Our robot looks for stair edges with small range sensors in its skirt. This part fills the opening in the skirt and points one sensor 20° below level.

The skirt is 3 mm plastic and leans in 3° going up, so its face looks 3° above level. In plan it is curved, to about R533 at two of the places and R144 at the other two. The opening is three overlapping 16 mm holes in a level row, 6 mm apart, 28 mm wide overall. The sensor has a barrel 6 mm in diameter and 9 mm long in front of a case 14 mm wide, 12 mm high and 5 mm deep; it goes in from behind.

The only loads are wiping and the odd shoe. Nothing may stand in the beam. With four on each robot, that makes 600 a year.

The sensor's axis must lie 20 + 3 = 23° below the skirt's normal. An angled bore inside a flared dish suits printing, so I make it in PA12.

A 27.7 x 14.7 mm body fits the opening, which narrows to 14.8 mm between its three holes. Printing can be 0.2 mm or more out, so a tight body has its two flats filed until it drops in. A flange of 31 x 18 mm, only 0.8 mm thick, covers the cut edge and takes the adhesive. At the R144 places its ends stand up to 0.8 mm off the skirt, and the adhesive fills that.

The 6.1 mm bore holds the barrel with 0.1 mm of play, ready for bonding; as it may print too small, a 6.1 mm drill is run through it first. Its axis crosses the middle 4 mm behind the skirt's face, so the lens sits out of reach of shoes. The dish flares 35° from the normal, more than the 23° tilt, and leaves the beam free. The body ends 9 mm behind the face, 0.9 mm short of the tilted case.

The model, in CadQuery:

```python
"""Ranger horn."""

import cadquery as cq

SKIRT_DRAFT = 3
HORN_W = 28
HORN_H = 15
RANGER_DIP = 20
RANGER_SEAT = cq.Location((0, 0, -4), (RANGER_DIP + SKIRT_DRAFT, 0, 0))


def dished_window(seat):
    """A horn in the skirt, bored along the sensor in its throat."""
    body = cq.Workplane("XY").slot2D(HORN_W - 0.3, HORN_H - 0.3).extrude(-9)
    dish = (
        cq.Workplane("XY", origin=(0, 0, 0.8))
        .slot2D(HORN_W - 1, HORN_H - 1)
        .extrude(-5.3, taper=35)
    )
    bore = cq.Workplane(cq.Plane(seat)).cylinder(24, 3.05)
    return (
        cq.Workplane("XY")
        .slot2D(HORN_W + 3, HORN_H + 3)
        .extrude(0.8)
        .union(body)
        .cut(dish)
        .cut(bore)
    )


def make_ranger_horn():
    """Aims a floor ranger at the floor ahead. z = 0 is the skirt's face, with +z outward and +y up the skirt."""
    return dished_window(RANGER_SEAT)


result = make_ranger_horn()
```
